A supply cable or bar has to be joined to the upper contact of each pole in a 400 A panel switch. Datum: centre of the contact's foot, y toward the supply.
- Contact: its foot runs from y -14 to 14. Between the bends of its two upright leaves the floor is flat for 25 mm.
- Two M5 screws at y ±8 come up through the foot. They leave 6.1 mm for this part under washer and nut; the washers reach y 14.
- Supply: a bar 25 mm wide or a 240 mm² cable lug, on one M10 bolt. The lug reaches up to 22 mm behind the bolt's centre and lies on the upper face.
- Current: 400 A continuously, in still air inside a dry panel.
- Quantity: 9,000 a year.

This is a flat copper bar, blanked from strip and tinned, because nothing in its job asks for a bend.

Its width is 25 mm, all that fits flat between the contact's bends. Thickness must then supply the section: 25 × 5 = 125 mm², or 3.2 A/mm² at 400 A. A 4 mm bar would run at 4.0 A/mm². The 5 mm bar still fits within the 6.1 mm that the screws leave.

The M10 bolt goes 36 mm from the centre. The contact and its washers end at 14 mm, so a lug has exactly the 22 mm it needs behind the bolt. The bar runs on 12.5 mm past the bolt, which gives a 25 mm wide supply bar a square seat centred on it.

The bolt's hole is 11 mm and the two screw holes are 5.5 mm. Two screws also keep the bar from turning while the M10 nut is tightened.

CAD program (FreeCAD, mm):

```python
"""Top terminal."""

import FreeCAD as App
import Part
from FreeCAD import Vector

FIX_HOLE = 5.5
FIX_PITCH = 16
STUD_Y, TAIL_END, STUD_HOLE = 36, 48.5, 11
TOP_TAIL = (25, 5, -16)


def terminal(width, thickness, start):
    tail = Part.makeBox(width, TAIL_END - start, thickness, Vector(-width / 2, start, 0))
    corners = [e for e in tail.Edges if e.BoundBox.ZLength > thickness / 2]
    tail = tail.makeFillet(thickness / 2, corners)
    holes = [
        Part.makeCylinder(FIX_HOLE / 2, thickness + 2, Vector(0, y, -1))
        for y in (-FIX_PITCH / 2, FIX_PITCH / 2)
    ]
    holes.append(Part.makeCylinder(STUD_HOLE / 2, thickness + 2, Vector(0, STUD_Y, -1)))
    return tail.cut(holes)


result = terminal(*TOP_TAIL)
Part.show(result)
```
